A small motor in the side of a positioning stage has a spring tip that people would otherwise touch or catch. We need a lid over it, flush with the stage's side.

Take the recess floor at the screw as datum for heights. x runs along the recess from the spring's load point.
- The recess is 1.7 mm deep and runs from x = -15.5 to 17.9. From x = -1.4 on, its floor is sunk 1.1 mm deeper for the spring, so the lid finds no rest there. Its edges lie 2.1 mm above and 2.6 mm below the axis.
- There is one M1.6 thread, at x = -13.2. The pan head is 2.8 mm wide and 0.8 mm high.
- The spring comes from the +x end and is up to 3.9 mm wide. It stands 0.5 mm above the datum at x = 9.5 and 1.0 mm at its tip, x = -1.2. It must never be touched.
- Beyond x = 11.9 the spring's own screw heads fill the recess.

It carries no load beyond a fingertip. 120 a year.

With only 1.7 mm of depth, the lid is a bar of three thicknesses, milled from 17-4PH stainless steel and then aged to H900, an hour at 480 °C. It is 24.8 mm long, from x = -15.3 to 9.5, which stops short of the spring's screw heads. Its width is 3.9 mm, so it drops into the 4.7 mm recess without fitting work.

Over the spring it is hollowed 1.2 mm deep from x = -1.4 on, leaving a 0.5 mm skin. The tip stands 1.0 mm high, so about 0.2 mm stays free. The hollow is cut through both sides and the end, which lets the cutter run out.

This skin is why the lid is steel. It reaches out 10.9 mm with nothing under it, and a firm 10 N on its end gives about 670 MPa at its root. 6061-T6 yields at about 275 MPa; it would bend through the 0.7 mm that is free there and press on the spring. The aged steel yields at about 1170 MPa, and the end bends about 0.55 mm, so it stays clear. The skin is held between 0.5 and 0.55 mm, as one of 0.4 mm would bend about 1.1 mm and touch.

At the screw the bar is thinned to a 0.8 mm tab. With the 0.8 mm head this makes 1.6 mm, just under flush. The middle stays at full thickness and stiffens the bar, as one screw holds it at one end.

The model, in FreeCAD:

```python
"""Drive cover, of 17-4PH stainless steel aged to H900."""

import FreeCAD as App
import Part
from FreeCAD import Vector


def span(size, middle=0):
    return middle - size / 2, middle + size / 2


M16 = 1.6
FREE = {M16: 1.8}
FRAME_PLAY = 0.2
STAGE = 52
DRIVE_X = 0
RECESS_X = (-15.5, 17.9)
RECESS_Y = 24.3
RECESS_R = 0.8
LEAF_X = (DRIVE_X - 1.2, 17.7)
LEAF_W = 3.9
LEAF_SEAT_X = (LEAF_X[0] - FRAME_PLAY, RECESS_X[1])
COVER_X, COVER_SCREW, COVER_TAB, COVER_TAB_T, COVER_HOLLOW, COVER_SKIN = (-15.3, 9.5), -13.2, -11.2, 0.8, LEAF_SEAT_X[0], 0.5  # the skin is held to +0.05, -0
COVER_T = STAGE / 2 - RECESS_Y
OVER = 1  # the cutters run past the open sides


def block(x, y, z, r=0):
    """A block between two x, two y and two z; r rounds its upright corners."""
    shape = Part.makeBox(x[1] - x[0], y[1] - y[0], z[1] - z[0], Vector(x[0], y[0], z[0]))
    if r:
        upright = [e for e in shape.Edges if e.BoundBox.ZLength > (z[1] - z[0]) / 2]
        shape = shape.makeFillet(r, upright)
    return shape


cover = block(COVER_X, span(LEAF_W), (0, COVER_T), RECESS_R)
cover = cover.cut(block((COVER_X[0] - OVER, COVER_TAB), span(LEAF_W + 2 * OVER), (COVER_TAB_T, COVER_T + OVER)))
cover = cover.cut(block((COVER_HOLLOW, COVER_X[1] + OVER), span(LEAF_W + 2 * OVER), (-OVER, COVER_T - COVER_SKIN)))
cover = cover.cut(Part.makeCylinder(FREE[M16] / 2, COVER_TAB_T + 2 * OVER, Vector(COVER_SCREW, 0, -OVER)))

result = cover.removeSplitter()
Part.show(result)
```
